A hopper takes cat waste from a scoop and feeds it to a mincing pump at its foot. It is made in two halves, and this is the front one; the rear half and the joint are designed with it.

Datum: the upright pump axis, in the joint plane, and the sump's floor.
- Waste drops in between x 62 and 122, from 221 mm up.
- Impeller: 60 mm across, from 12 mm up. Over it lies a fixed cutter ring, 51 mm across and 1 mm thick, at 28 mm. Its key, 4 mm wide, reaches 27 mm to the right of the axis.
- Two shaft bushes, 9 mm across and 8 mm long with 16 mm flanges, have their shoulders at 5.6 mm (flange below) and 186 mm (flange above).
- Guides in the sump hold the lower corners, x −52 and 54, of both halves in a slot 5.8 mm wide.
- The sump's front wall is 42 mm away.
- A water sensor, 14 × 4.5 mm, hangs in the joint plane at x −41, by a collar at 186 mm, and draws out upward.
- The brim above centres the hopper and holds it down with a sleeve round the pump axis, 41.3 mm in bore, which ends at 186.3 mm.
- Water stands 123 mm deep; the pump makes up to 31 kPa.
- Needed: 30,000 a year, proof against cleaner.

The pump chamber is wider than the throat above it and the openings in its floor, so one moulding couldn't be cored. Split along the shaft, each half draws straight off its core, and bushes and cutter ring are simply laid in. Polypropylene stands the cleaner, and waste doesn't cling to it much.

Walls are 2.5 mm, so two halves make 5 mm in the 5.8 mm guide. The funnel's right wall falls at about 44° to a throat 48 mm across, where it thins to about 1.75 mm. The chamber is 72 mm inside, 6 mm clear round the impeller, with grooves for the ring and the lower bush's flange.

Water at 123 mm never reaches the mouth. Three windows, 6 × 11 mm, let it in above the cutter, and two slots in the floor let the impeller draw the sump down.

The pressure is all in the chamber, so a tongue 1.3 mm thick and 1.2 mm high follows its edge into the rear half. Four of the eight screw holes stand round it; the other four hold the funnel and the flat web.

The model, in FreeCAD:

```python
"""Hopper front. The origin is the whole product's: the pump axis stands at x -52, y 275, and the sump's floor lies at z 12; y runs to the rear."""

import math
import FreeCAD as App
import Part
from FreeCAD import Vector

DRAFT = 0.6  # least draft, degrees
SHUT_OFF = 4  # lean of an edge at which the mould's halves shut on each other, degrees
WELL_Z = 12
PUMP_X, PUMP_Y = -52, 275
HOPPER_T, HOPPER_TOP, HOPPER_HALF = 2.5, 198, 38
MOUTH_X = (-6, 116)
CASING_R, CASING_FLOOR = 38.5, 20
INLET_R, INLET_HALF = (11, 17.5), 9  # two slots in the casing's floor draw the sump down
THROAT_R, THROAT_Z = 24, 60
BUSH_D = 9
BUSH_Z = (17.6, HOPPER_TOP)
FLANGE_D = 16
FLANGE_T = 2
OUTLET_Z = 29
CUTTER_Z = 40
CUTTER_D = 51
CUTTER_T = 1
FIN_X = (-104, 2)
SENSOR_X = -93
SENSOR_APART = 9
SENSOR_D = 5
SENSOR_GUIDE_Z = 162
HOPPER_SCREWS = (*((x, z) for z, apart in ((30, 88), (50, 68)) for x in (PUMP_X - apart / 2, PUMP_X + apart / 2)), (42, 113), (82, 152), (-72, 135), (-72, 180))  # x and z
COUPLING_D = 34


def tan(degrees):
    return math.tan(math.radians(degrees))


def polar(radius, degrees, about=(0, 0)):
    return about[0] + radius * math.cos(math.radians(degrees)), about[1] + radius * math.sin(math.radians(degrees))


def level(z):
    return App.Placement(Vector(0, 0, z), App.Rotation())


def across(y):
    """The upright plane at y, with x and z as its axes; it looks to the front."""
    return App.Placement(Vector(0, y, 0), App.Rotation(Vector(1, 0, 0), 90))


def along(x):
    """The upright plane at x, with y and z as its axes; it looks to the right."""
    return App.Placement(Vector(x, 0, 0), App.Rotation(Vector(1, 1, 1), 120))


def outline(points, plane):
    """A wire through corners (u, v) or (u, v, radius); a list [u, v] is the middle of an arc between its neighbours."""
    drawn = []
    for k, corner in enumerate(points):
        if len(corner) == 3 and corner[2] > 0:
            at, r = Vector(corner[0], corner[1], 0), corner[2]
            before, after = points[k - 1], points[(k + 1) % len(points)]
            before = (Vector(before[0], before[1], 0) - at).normalize()
            after = (Vector(after[0], after[1], 0) - at).normalize()
            half = before.getAngle(after) / 2
            start = at + before * (r / math.tan(half))
            middle = at + (before + after).normalize() * (r / math.sin(half) - r)
            end = at + after * (r / math.tan(half))
            drawn += [(start.x, start.y), [middle.x, middle.y], (end.x, end.y)]
        else:
            drawn.append(corner)
    places = [plane.multVec(Vector(corner[0], corner[1], 0)) for corner in drawn]
    edges, count = [], len(drawn)
    for k, corner in enumerate(drawn):
        if isinstance(corner, tuple):
            after = (k + 1) % count
            if isinstance(drawn[after], tuple):
                edges.append(Part.LineSegment(places[k], places[after]).toShape())
            else:
                edges.append(Part.Arc(places[k], places[after], places[(k + 2) % count]).toShape())
    return Part.Wire(edges)


def oblong(u, v, r, plane):
    """A rectangle between the pairs u and v, with corner radius r."""
    return outline([(u[0], v[0], r), (u[1], v[0], r), (u[1], v[1], r), (u[0], v[1], r)], plane)


def span(middle, width):
    return middle - width / 2, middle + width / 2


def wider(pair, by):
    return pair[0] - by, pair[1] + by


def prism(x, z, length, draft, r=0, y=PUMP_Y):
    """An oblong drawn to the rear from y, narrowing by the draft."""
    inset = length * tan(draft)
    return Part.makeLoft([oblong(x, z, r, across(y)),
                          oblong(wider(x, -inset), wider(z, -inset), max(r - inset, 0), across(y + length))], True, True)


def turned(points):
    """A profile of (radius, height) corners, revolved about the pump axis."""
    at = Vector(PUMP_X, PUMP_Y, 0)
    plane = App.Placement(at, App.Rotation(Vector(0, 0, 1), -90) * App.Rotation(Vector(1, 0, 0), 90))
    return Part.Face(outline(points, plane)).revolve(at, Vector(0, 0, 1), 360)


FORWARD = Vector(0, -1, 0)
CLEAR_D = 3.3


def funnel(inset):
    """The rear half of the hopper's funnel, from the round throat to the mouth, whose rim falls away from the joint, or with inset the room in it."""
    r, past = THROAT_R + HOPPER_T - 0.3 - inset, 2 * bool(inset)
    turns = (-past, 25, 70, 110, 155, 180 + past)
    throat = [point for a, b in zip(turns, turns[1:]) for point in (polar(r, a, (PUMP_X, PUMP_Y)), list(polar(r, (a + b) / 2, (PUMP_X, PUMP_Y))))] + [polar(r, turns[-1], (PUMP_X, PUMP_Y))]
    x0, x1, y0, y1 = MOUTH_X[0] + 1.15 * inset, MOUTH_X[1] - 1.45 * inset, throat[0][1], PUMP_Y + HOPPER_HALF - inset
    right, left = 16 - inset, 10 - inset
    mouth = [(x1, y0), (x1 - 1.5, y1 - right), list(polar(right, 45, (x1 - 1.5 - right, y1 - right))), (x1 - 1.5 - right, y1), (x0 + 1.5 + left, y1), list(polar(left, 135, (x0 + 1.5 + left, y1 - left))), (x0 + 1.5, y1 - left), (x0, y0)]
    body = Part.makeLoft([outline(throat, level(THROAT_Z)), outline(mouth, level(HOPPER_TOP))], True, True)
    rim, lean = HOPPER_TOP - 0.1, 50 * tan(SHUT_OFF)
    above = outline([(PUMP_Y - 50, rim + lean), (PUMP_Y + 50, rim - lean), (PUMP_Y + 50, rim + 50), (PUMP_Y - 50, rim + 50)], along(-120))
    return body.cut(Part.Face(above).extrude(Vector(260, 0, 0)))


def hopper_rooms():
    """Funnel, pump casing with its floor slots and the grooves for cutter and lower bush, and the shaft's tunnel."""
    seat, groove, flange, (low, high) = BUSH_D / 2 + 0.05, CUTTER_D / 2 + 0.2, FLANGE_D / 2 + 0.1, BUSH_Z
    eye, wall, floor, under = THROAT_R - 1, CASING_R - HOPPER_T, CASING_FLOOR, low - FLANGE_T - 0.05
    casing = turned([(0, WELL_Z - 3), (6.5, WELL_Z - 1), (6.5, under), (flange, under), (flange, low + 0.05), (seat, low + 0.05), (seat, floor - 0.3), (wall, floor + 1, 2),
                     (wall, CUTTER_Z - 2.5, 2), (eye, CUTTER_Z - 1.5), (eye, CUTTER_Z - 0.1), (groove, CUTTER_Z - 0.05), (groove, CUTTER_Z + CUTTER_T + 0.05), (eye, CUTTER_Z + CUTTER_T + 0.2),
                     (THROAT_R, CUTTER_Z + 6), (THROAT_R, THROAT_Z), (seat, THROAT_Z), (seat, high + 1), (0, high + 3)])
    slots = [prism(sorted(PUMP_X + side * r for r in INLET_R), (WELL_Z - 1, floor + 2), INLET_HALF, SHUT_OFF) for side in (-1, 1)]
    return [funnel(HOPPER_T), casing, *slots]


def casing_seam():
    """The tongue on the front half that runs round the pressure chamber."""
    wall, inner = CASING_R - HOPPER_T, (CASING_FLOOR - 1.3, CUTTER_Z - 0.5)
    wires = [oblong(span(PUMP_X, 2 * (wall + 1.4 + grow)), wider(inner, grow), 2.5 + grow, across(PUMP_Y)) for grow in (1.3, 0)]
    wires += [oblong(span(PUMP_X, 2 * half), z, 0, across(PUMP_Y)) for half, z in ((INLET_R[1] + 2, (0, OUTLET_Z)), (CUTTER_D / 2 + 4, (OUTLET_Z, THROAT_Z)))]
    seam, *gaps = [Part.Face(wire).extrude(Vector(0, 1.2, 0)) for wire in wires]
    for gap in gaps:
        seam = seam.cut(gap)
    return seam.Solids


def hopper_rear_half():
    low, (x0, x1) = CASING_FLOOR - HOPPER_T, FIN_X
    tunnel = BUSH_D / 2 + HOPPER_T
    web = [(x0, WELL_Z), (x1, WELL_Z), (x1 + 1, 56), (24, 84), (24, 96), (62, 106), (62, 134), (98, 146), (98, 180), (MOUTH_X[0] + 4, HOPPER_TOP - 1), (-82, HOPPER_TOP - 1), (-82, 64), (x0, 50)]
    half = turned([(0, WELL_Z + 1.3), (10.2, WELL_Z + 1.5), (10.4, low), (CASING_R, low + 1.1, 4), (CASING_R, CUTTER_Z, 4), (THROAT_R + 3.5, CUTTER_Z + 3), (THROAT_R + HOPPER_T, CUTTER_Z + 6),
                   (THROAT_R + HOPPER_T, THROAT_Z), (tunnel, THROAT_Z), (tunnel, HOPPER_TOP - 1), (0, HOPPER_TOP - 1)])
    half = half.multiFuse([funnel(0), Part.Face(outline(web, across(PUMP_Y))).extrude(Vector(0, HOPPER_T, 0))])
    half = half.fuse(prism((x0 + 1, MOUTH_X[0] + 1), (HOPPER_TOP - 3.2, HOPPER_TOP), 27, DRAFT))  # top plate
    half = half.fuse(prism((x0 + 1, -80), span(SENSOR_GUIDE_Z, 4), 5.2, DRAFT))  # guide of the water sensor
    half = half.removeSplitter()
    room = outline([(PUMP_Y, 0), (PUMP_Y + 50, 0), (PUMP_Y + 50, HOPPER_TOP - 50 * tan(DRAFT)), (PUMP_Y, HOPPER_TOP)], along(-120))
    half = half.common(Part.Face(room).extrude(Vector(260, 0, 0)))
    sleeve_r = COUPLING_D / 2 + 3.4
    nose = turned([(0, HOPPER_TOP - 2), (sleeve_r, HOPPER_TOP - 2), (sleeve_r, HOPPER_TOP + 3), (sleeve_r - 3, HOPPER_TOP + 7), (0, HOPPER_TOP + 7)])
    half = half.multiFuse([prism(span(x, 2.4), (HOPPER_TOP - 1.5, HOPPER_TOP + 6), 20, DRAFT).common(nose) for x in span(PUMP_X, 24)])  # ribs that centre it in the brim
    half = half.removeSplitter()
    for room in (*hopper_rooms(), sensor_way()):
        half = half.cut(room)
    key_slot = Part.makeBox(3.4, 4.4, CUTTER_T + 0.1, Vector(PUMP_X + CUTTER_D / 2 - 1.7, PUMP_Y - 2.2, CUTTER_Z - 0.05))  # the cutter's key slot
    return half.cut(key_slot).removeSplitter()


def sensor_way():
    low, high = SENSOR_GUIDE_Z - 10, HOPPER_TOP + 1
    way = oblong(span(SENSOR_X, SENSOR_APART + SENSOR_D + 0.5), span(PUMP_Y, SENSOR_D + 0.4), 2.6, level(low))
    return Part.Face(way).extrude(Vector(0, 0, high - low))


def sump_windows():
    return [prism(span(PUMP_X + u, 6), (CUTTER_Z + 7, THROAT_Z - 2), 10, 1, 2, PUMP_Y - 29) for u in (-9, 0, 9)]


front = hopper_rear_half().mirror(Vector(0, PUMP_Y, 0), Vector(0, 1, 0))
front = front.multiFuse(casing_seam()).removeSplitter()
screws = [Part.makeCylinder(CLEAR_D / 2, HOPPER_T, Vector(x, PUMP_Y, z), FORWARD) for x, z in HOPPER_SCREWS]
for hole in (*sump_windows(), *screws):
    front = front.cut(hole)

result = front.removeSplitter()
Part.show(result)
```
